This screw presses a pad against a survey pole. It runs in a brass M10 x 1.5 thread, 15.5 mm long, and must travel 18.5 mm in it. Hand torque reaches 2 N m, which gives 1,000 N of thrust.

Datum: the shoulder that pushes the pad. Against it lies a washer, 1.6 mm thick with a 6.4 mm bore, then the pad's web, 2.5 mm thick with a 6.5 mm hole. The pad must stay on and turn freely, so that it stands still on the pole. An M4 x 8 button-head screw with a 0.8 mm washer holds it from the front. At the other end a plastic knob is moulded over the last 14 mm and must neither turn nor pull off. Rain and mud; 1,500 a year.

Travel and nut length set the thread: 18.5 + 15.5 = 34 mm. With 14 mm under the knob the body is 48 mm long. It is turned from free-cutting steel and zinc plated against rain.

At the tip a 6.2 mm journal carries the pad. Washer and web take 4.1 mm of it, and at 4.5 mm long it leaves 0.4 mm of play, so the keeper screw can be tightened fully and the pad still turns. The shoulder left around the journal bears on about 26 mm² of washer, 39 MPa at full thrust. An M4 hole in the journal, threaded 8.5 mm deep, takes the 7.2 mm of keeper screw that passes its washer.

Under the knob the screw is knurled for torque. A groove 2.5 mm wide, down to 8 mm diameter, stops the knob from pulling off. Both ends of the body have 0.7 mm chamfers.

The model, in FreeCAD:

```python
"""Clamp screw."""

import FreeCAD as App
import Part
from FreeCAD import Vector

clamp_d = 10
clamp_len = 48
anchor_d, anchor_w, anchor_at = 8, 2.5, 8  # groove that keys the knob
journal_d, journal_len = 6.2, 4.5
keeper_d = 4
keeper_pitch = 0.7
keeper_tap = 8.5
keeper_drill = 11
end_chamfer = 0.7


def make_ring(outside, bore, length):
    return Part.makeCylinder(outside / 2, length).cut(Part.makeCylinder(bore / 2, length))


# Knurled where the knob is moulded over it and drawn plain
screw = Part.makeCylinder(clamp_d / 2, clamp_len)
end_edges = [e for e in screw.Edges if isinstance(e.Curve, Part.Circle)]
screw = screw.makeChamfer(end_chamfer, end_edges)
screw = screw.cut(
    make_ring(clamp_d, anchor_d, anchor_w).translated(Vector(0, 0, clamp_len - anchor_at))
)

journal_end = Vector(0, 0, -journal_len)
screw = screw.fuse(Part.makeCylinder(journal_d / 2, journal_len, journal_end))
screw = screw.cut(Part.makeCylinder((keeper_d - keeper_pitch) / 2, keeper_drill, journal_end))
screw = screw.cut(Part.makeCylinder(keeper_d / 2, keeper_tap, journal_end))

result = screw.removeSplitter()
Part.show(result)
```
